Please draw a guard that keeps dust off the glass disc of a motor encoder. It closes the gap between a round metal plate and the circuit board above it, and goes on just before the board, once the optics have been gauged from the side.

Heights are from the plate. The disc, 72 mm across, turns at 0.9 to 2.4. The board's underside is at 6.0 and must rest on its own three standoffs only. These are hexagons, 5.5 across flats, at radius 44 and at 30°, 150° and 270°. M3 threads for the guard are in the plate at the same radius, at 90°, 210° and 330°. A chip under the board reaches out to radius 37.3. Below it, at 270°, a glass mask glued into the plate stands 0.5 proud and reaches out to radius 38.0.

No load beyond its own weight and vibration; up to 100 °C. 3,000 a year.

Between the mask's rim at radius 38.0 and the standoffs' corners at 40.8 there is room for a thin wall. I give it a 77 mm bore and 1.8 mm of thickness. That leaves 2.5 mm to the disc, about 1 mm to the chip and 0.5 mm each to the mask and the standoffs.

It is 5.7 high. The 0.3 mm left under the board makes sure that the standoffs carry it, at the price of a narrow slit: this is a guard, not a seal.

Three ears, 7 mm wide and 2 thick, reach out to the M3 threads. A pan head on top ends at 4.4, below the board.

PBT with 30% glass holds its shape at 100 °C and can't short the board. Wall and ears come out of a simple two-part mould, with 1° of draft on the wall.

The model, in build123d:

```python
"""Dust ring."""

import math
from build123d import *

CLEARANCE = {3: 3.4, 4: 4.5, 5: 5.5, 6: 6.6}
ENCODER_SCREW_R = 44
STANDOFF_LEN = 6
RING_BORE = 77
RING_WALL = 1.8
RING_H = STANDOFF_LEN - 0.3
RING_EAR_T = 2
RING_EAR_D = 7
RING_ANGLE = 90


def polar(radius, angle):
    return radius * math.cos(math.radians(angle)), radius * math.sin(math.radians(angle))


def ring_of(count, radius, angle=0):
    return [polar(radius, angle + k * 360 / count) for k in range(count)]


def lean(depth, angle):
    """How far a drafted face moves over a depth."""
    return depth * math.tan(math.radians(angle))


RING_SCREWS = ring_of(3, ENCODER_SCREW_R, RING_ANGLE)


def profile(points, rounds=()):
    """A half section (radius, z) to revolve about z; rounds: (point's index, radius)."""
    with BuildSketch(Plane.XZ) as section:
        with BuildLine():
            Polyline(points, close=True)
        make_face()
        for index, radius in rounds:
            fillet(section.vertices().sort_by_distance((*points[index], 0))[0], radius)
    return section.sketch


inner, outer, slope = RING_BORE / 2, RING_BORE / 2 + RING_WALL, lean(RING_H, 1)
with BuildPart() as ring:
    revolve(profile([(inner, 0), (outer, 0), (outer - slope, RING_H), (inner + slope, RING_H)]), Axis.Z)
    with BuildSketch():
        with PolarLocations(ENCODER_SCREW_R - RING_EAR_D / 2, 3, RING_ANGLE):
            SlotCenterToCenter(RING_EAR_D, RING_EAR_D)
        Circle(inner + RING_WALL / 2, mode=Mode.SUBTRACT)
        with Locations(*RING_SCREWS):
            Circle(CLEARANCE[3] / 2, mode=Mode.SUBTRACT)
    extrude(amount=RING_EAR_T)

result = ring.part
```
